One plate carries the stern motors of a tethered underwater vehicle and takes the tether's pull. 30 a year, in sea water. Datum: the vehicle's axis, x to port, z up.

It stands on four pillars with M5 threads at (±86, ±42), inside a fairing of 236 mm bore. Motors stand on its aft face at (±57, ±57). Each has a 12 mm pilot and three M4 threads on a 15 mm radius, one level with its axis on the inboard side. Each pushes 70 N.

A 13.5 mm tether end passes through on the axis. A keeper 20 mm wide lays its 300 N, pulling aft, on the forward face, and the keeper's foot runs aft at z = -40 to -43. Plugs must draw back through at (±15, ±57), 15 mm across; (0, -88), 15 mm; and (34, -84), 12 mm. A trim bracket needs two M5 screws at (±14, -21).

All the openings lie in one plane, so this is a flat laser-cut part: 4 mm 5052, which resists sea water, anodised. It is a 212 mm disc, about 12 mm clear of the fairing at the narrowest.

The tether sets the thickness. As a beam between pillars 172 mm apart, 300 N gives 12,900 N mm at the middle. There, between the upper plug slot and the lower notch and less the bore, 68 mm of width remains. That makes 71 MPa, against about 190 MPa yield.

A 14 mm bore passes the tether's end. The upper plugs draw back through a 52 x 22 mm slot. A notch 64 mm wide from z = -36 down takes the lower plugs and the keeper's foot, and it widens to 88 mm below z = -68 for the plug at x = 34.

Pilot holes of 12.3 mm centre the motors, so their screws needn't. The bracket's M5 threads are tapped in the plate. There is also a tall slot on each side at x = ±74.

CAD program (FreeCAD, mm):

```python
"""Motor plate. Stands on four pillars of the rear bulkhead, and carries the stern motors and takes the tether's pull.
The origin is on the vehicle's axis at the plate's aft face; X points to port, Y up (the brief's z) and Z forward."""

import math
import FreeCAD as App
import Part
from FreeCAD import Vector

CLEARANCE = {3: 3.4, 4: 4.5, 5: 5.5, 6: 6.6, 8: 9}
CORNERS = ((1, 1), (-1, 1), (-1, -1), (1, -1))
MOTOR_PORTS = [(15 * sx, 57 * sz) for sx, sz in CORNERS]
PILLARS = [(86 * sx, 42 * sz) for sx, sz in CORNERS]
BRACKET_ZS = (-58, -40)
BRACKET_SCREWS = [(14, 19), (-14, 19)]  # the tether's keeper passes between their tips
THRUSTER_X = 57
MOUNT_SCREW_R = 15
CAP_PILOT_D = 12
MOUNT_ANGLES = (60, 180, 300)
STERN_LEAD_TURN = 120  # a stern motor's lead goes a third of the way round it, which is slack enough to unplug it
MOTOR_PLATE_T, MOTOR_PLATE_R = 4, 106
PLATE_NOTCH = (64, -36)  # width and top: room for the charger's plug, the lower motors' plugs and the keeper's foot
PLATE_MOUTH = (88, -68)  # the notch's wider mouth, through which the fibre's plug draws back
TUBE_BORE_R = 7

# the cutting tools stand out of the plate by 1 on both sides
TOOL_Z, TOOL_H = -1, MOTOR_PLATE_T + 2


def polar(r, angle):
    return r * math.cos(math.radians(angle)), r * math.sin(math.radians(angle))


def hole(x, y, r):
    return Part.makeCylinder(r, TOOL_H, Vector(x, y, TOOL_Z))


def slot(separation, width):
    """A slot along X, centred on the origin; separation is between the centres of its ends."""
    a, r = separation / 2, width / 2
    edges = [
        Part.LineSegment(Vector(-a, -r, TOOL_Z), Vector(a, -r, TOOL_Z)),
        Part.Arc(Vector(a, -r, TOOL_Z), Vector(a + r, 0, TOOL_Z), Vector(a, r, TOOL_Z)),
        Part.LineSegment(Vector(a, r, TOOL_Z), Vector(-a, r, TOOL_Z)),
        Part.Arc(Vector(-a, r, TOOL_Z), Vector(-a - r, 0, TOOL_Z), Vector(-a, -r, TOOL_Z)),
    ]
    return Part.Face(Part.Wire([e.toShape() for e in edges])).extrude(Vector(0, 0, TOOL_H))


def notch(width, top, r):
    """A notch from the given top down past the plate's rim, with rounded corners."""
    box = Part.makeBox(width, MOTOR_PLATE_R, TOOL_H, Vector(-width / 2, top - MOTOR_PLATE_R, TOOL_Z))
    upright = [e for e in box.Edges if e.BoundBox.ZLength > TOOL_H / 2]
    return box.makeFillet(r, upright)


def motor_turn(sx, sz):
    """Each stern motor's lead leaves outboard, toward the motor above or below it."""
    return (0 if sx > 0 else 180) + sx * sz * STERN_LEAD_TURN


PLATE_MOTOR_SCREWS = [(sx * THRUSTER_X + dx, sz * THRUSTER_X + dz) for sx, sz in CORNERS for dx, dz in (polar(MOUNT_SCREW_R, motor_turn(sx, sz) + a) for a in MOUNT_ANGLES)]
PLATE_THREADS = [(x, BRACKET_ZS[1] + z) for x, z in BRACKET_SCREWS]  # M5, tapped right through

tools = [hole(x, y, CLEARANCE[4] / 2) for x, y in PLATE_MOTOR_SCREWS]
tools += [hole(sx * THRUSTER_X, sz * THRUSTER_X, CAP_PILOT_D / 2 + 0.15) for sx, sz in CORNERS]
tools += [hole(x, y, CLEARANCE[5] / 2) for x, y in PILLARS]
tools.append(slot(2 * MOTOR_PORTS[0][0], 22).translated(Vector(0, MOTOR_PORTS[0][1], 0)))  # the upper motors' plugs
for width, top in (PLATE_NOTCH, PLATE_MOUTH):
    tools.append(notch(width, top, 10))
for x in (74, -74):
    tools.append(slot(30, 26).rotated(Vector(0, 0, 0), Vector(0, 0, 1), 90).translated(Vector(x, 0, 0)))
tools.append(hole(0, 0, TUBE_BORE_R))  # passes the tether's plug and termination
tools += [hole(x, y, 5 / 2) for x, y in PLATE_THREADS]

plate = Part.makeCylinder(MOTOR_PLATE_R, MOTOR_PLATE_T)
for tool in tools:
    plate = plate.cut(tool)

result = plate.removeSplitter()
Part.show(result)
```
